Between a hollow steering shaft, 30 mm across at its foot, and the two legs of a single-wheel fork, this piece passes all of the wheel's load. Measured from the steering axis, the legs' inner faces are 52 mm to each side and 46 mm wide; a 7 mm motor cable, threaded through with its 12 mm plug on, passes 35 mm to the left and 8 mm behind; and a person pulls the dead vehicle by a strap 72 mm ahead, which must also steer it. The tyre's top and the body's floor leave 18 mm of height in all, the floor has a 90 mm opening on the axis that should be shielded from spray, and a kerb can push the wheel's axle back with 600 N, 140 mm below; 200 a year.

The kerb blow is the hard case. 600 N × 140 mm is 84 Nm, so each side of the crown is twisted by 42 Nm. In a strip 46 × 8 mm that gives about 48 MPa of shear, and up to about 90 MPa where the cable's hole leaves strips of 24 and 8 mm. Both are well within S355, which also welds easily to shaft and legs. At 8 mm, 10 mm of height remains for clearance above and below.

It is one flat, laser-cut plate. A rectangle 104 × 46 mm reaches the legs, which are welded to its ends. An 84 mm disc round the shaft covers most of the 90 mm opening. A 30 mm tongue runs forward to a 14 mm eye with 8 mm of steel round it. With the eye 72 mm ahead of the axis, a sideways pull on the strap turns the fork.

The shaft's hole is 30.3 mm, for a sliding fit before welding. The cable's hole is 14 mm, which lets the 12 mm plug through and then leaves room for a split grommet.

The part in CadQuery (millimetres):

```python
"""Fork crown."""

import cadquery as cq

FORK_X = 52
FORK_W = 46
CROWN_T = 8
CROWN_D = 84
TOW_REACH, TOW_W, TOW_EYE_D = 72, 30, 14  # a strap in this eye of the crown pulls the unpowered trailer, and steers it
CROWN_WAY = (-35, -8)
GROMMET_D = 14

plate = cq.Workplane("XY").rect(2 * FORK_X, FORK_W).extrude(CROWN_T)
disc = cq.Workplane("XY").circle(CROWN_D / 2).extrude(CROWN_T)
tow = (
    cq.Workplane("XY")
    .center(0, TOW_REACH / 2)
    .slot2D(TOW_REACH + TOW_W, TOW_W, 90)
    .extrude(CROWN_T)
)

crown = (
    plate.union(disc)
    .union(tow)
    .faces(">Z")
    .workplane(origin=(0, 0, CROWN_T))
    .pushPoints([(0, TOW_REACH)])
    .hole(TOW_EYE_D)
    .pushPoints([(0, 0)])
    .hole(2 * 15.15)
    .pushPoints([CROWN_WAY])
    .hole(GROMMET_D)
)

result = crown
```
